This shaft joins a spin coater's motor to its vacuum chuck and carries the suction through its middle. It turns at up to 10,000 rpm. Heights in millimetres count from the seat of the chuck's hub, z=0.

Above the seat: the hub, bore 8 H7, 9 high, removable, locked by a cone-point M3 screw at z=2.8. Its O-ring seals between z=5.3 and 7.3.

Below it: a lip seal for a 12 shaft, z=-4 to -1; the rotor bell, bore 5.01, z=-11.5 to -4.5, with an M3 set screw at z=-7; a 0.5 shim; bearings of 5 bore at z=-17 to -12 and -27.5 to -22.5; 1.1 of shims and wave washer, preloaded with 8 N; a lip seal for a 4 shaft, z=-34 to -30. The suction passage narrows below z=-37.

An off-centre wafer pulls sideways with 10.5 N at z=12. Solvent and resist may be sucked through, and the bore must be cleanable with a 1.5 rod. 150 per year.

Two seals rub on this shaft, the larger at 3.14 x 12 mm x 167 turns/s = 6.3 m/s. I turn it from 420 stainless, which resists the solvents and hardens to 50 HRC, then grind it.

The bearings slide on at 4.995 mm. The lower seal's track is only 4 mm across, so they pass it without scratching it. A 2.6 mm bore runs straight through for suction and the cleaning rod, widening to 3.5 mm in the head. The bending moment peaks at the upper bearing: 10.5 N x 26.5 mm / 11.3 mm³ = 25 MPa, which is low for this steel.

A 12 mm flange does three jobs: its rim is the upper seal's track, its top is the hub's seat, and its underside presses on the bell. The 7.99 mm head has a 90° groove centred 2.6 mm up. The screw sits 0.2 mm higher, so its cone presses on the upper flank and draws the hub down.

A flat takes the bell's set screw, and a circlip groove holds the preload.

The model, in build123d:

```python
"""Spindle. Its heights count from the underside of the flange, 4.5 below the seat of the chuck's hub."""

import math
from build123d import *

def tan(angle):
    return math.tan(math.radians(angle))


EDGE_BREAK, LEAD_IN = 0.3, 0.5  # chamfers of machined pieces
SEAL_LEAD_L, SEAL_LEAD = 1, 0.3  # the taper on an end that is pressed in or takes a seal
SHEET = 1
FOOT_H = 5
FLOOR_Z = FOOT_H + SHEET
SPACER_L = 15
PLATE_T = 5
PLATE_RECESS = 1  # centres the motor
PLATE_Z = FLOOR_Z + SPACER_L
MOTOR_Z = PLATE_Z + PLATE_T - PLATE_RECESS
BELL_H = 18
BOSS_H = 5
BEARING_BORE = 5
BEARING_PLAY = 0.005  # the inner rings turn with the unbalance, and slide on the spindle
PRELOAD_H = 0.4
BACKING_T = 0.2
SHIM_T = 0.5
PRELOAD_STACK = SHIM_T + PRELOAD_H + BACKING_T
CIRCLIP_GROOVE, CIRCLIP_GROOVE_W, CIRCLIP_T = 4.8, 0.7, 0.6  # DIN 471
SPINDLE_Z = MOTOR_Z + BELL_H + BOSS_H  # underside of its flange
SPINDLE_D, SPINDLE_L = BEARING_BORE - BEARING_PLAY, 31  # ground to g4 for the bearings
TRACK_D, TRACK_L = 4, 5.6  # the lip seal's track, which the bearings pass without touching
SPINDLE_BORE = 2.6  # straight through, so that a 1.5 rod clears chuck and spindle
SPINDLE_RELIEF_W, SPINDLE_RELIEF = CIRCLIP_GROOVE_W, 0.1  # run-out for the wheel at both sides of the flange
CENTRE_W, CENTRE_ANGLE, DRILL_POINT = 0.2, 60, 140  # seats for the centres in both mouths
SPINDLE_FLANGE_D, SPINDLE_FLANGE_T = 12, 4.5  # the upper seal runs on it, and the chuck's hub sits on it
SPINDLE_HEAD_L, SPINDLE_HEAD_BORE = 8.5, 3.5
HUB_BORE, SPINDLE_HEAD_PLAY = 8, 0.01  # the chuck's hub is reamed H7
SPINDLE_HEAD_D = HUB_BORE - SPINDLE_HEAD_PLAY
VEE_H, VEE_DEPTH, VEE_ROOT_W = 2.6, 0.6, 0.6  # a 90 degree groove round the head, above the flange
CIRCLIP_DROP = SPINDLE_Z - MOTOR_Z + PRELOAD_STACK + CIRCLIP_T - CIRCLIP_GROOVE_W  # from the flange to the groove, whose lower flank takes the preload
SPINDLE_FLAT, SPINDLE_FLAT_L = 0.3, 3  # for the set screw


def profile(*points):
    """Half section of a round piece, as (radius, height)."""
    with BuildSketch(Plane.XZ) as section:
        Polygon(*points, align=None)
    return section.sketch


track, shaft, flange, head, top = TRACK_D / 2, SPINDLE_D / 2, SPINDLE_FLANGE_D / 2, SPINDLE_HEAD_D / 2, SPINDLE_FLANGE_T + SPINDLE_HEAD_L
bore, mouth, seat, step = SPINDLE_BORE / 2, SPINDLE_HEAD_BORE / 2, CENTRE_W / tan(CENTRE_ANGLE / 2), TRACK_L - SPINDLE_L
section = profile(
    (bore, seat - SPINDLE_L), (bore + CENTRE_W, -SPINDLE_L),
    (track - SEAL_LEAD, -SPINDLE_L), (track, SEAL_LEAD_L - SPINDLE_L),  # lead-in for the lip seal
    (track, step), (shaft - EDGE_BREAK / 2, step), (shaft, step + EDGE_BREAK / 2), (shaft, 0), (flange, 0),
    (flange, SPINDLE_FLANGE_T - SEAL_LEAD_L), (flange - LEAD_IN, SPINDLE_FLANGE_T),  # lead-in for the upper seal
    (head, SPINDLE_FLANGE_T), (head, top - SEAL_LEAD_L), (head - LEAD_IN, top),  # lead-in for the hub's O-ring
    (mouth + CENTRE_W, top), (mouth, top - seat), (mouth, SPINDLE_FLANGE_T), (bore, SPINDLE_FLANGE_T - (mouth - bore) / tan(DRILL_POINT / 2)))
with BuildPart() as spindle:
    revolve(section, Axis.Z)
    with BuildSketch(Plane.XZ):
        with Locations((CIRCLIP_GROOVE / 2, -CIRCLIP_DROP - CIRCLIP_GROOVE_W)):
            Rectangle(shaft, CIRCLIP_GROOVE_W, align=Align.MIN)
        with Locations((shaft - SPINDLE_RELIEF, -SPINDLE_RELIEF_W), (head - SPINDLE_RELIEF, SPINDLE_FLANGE_T)):
            Rectangle(shaft, SPINDLE_RELIEF_W, align=Align.MIN)
        with Locations((head, SPINDLE_FLANGE_T + VEE_H)):
            Trapezoid(VEE_ROOT_W + 4 * VEE_DEPTH, 2 * VEE_DEPTH, 45, rotation=90)
    revolve(axis=Axis.Z, mode=Mode.SUBTRACT)
    with Locations((shaft, 0, -BOSS_H / 2)):
        Box(2 * SPINDLE_FLAT, SPINDLE_D, SPINDLE_FLAT_L, mode=Mode.SUBTRACT)

result = spindle.part
```
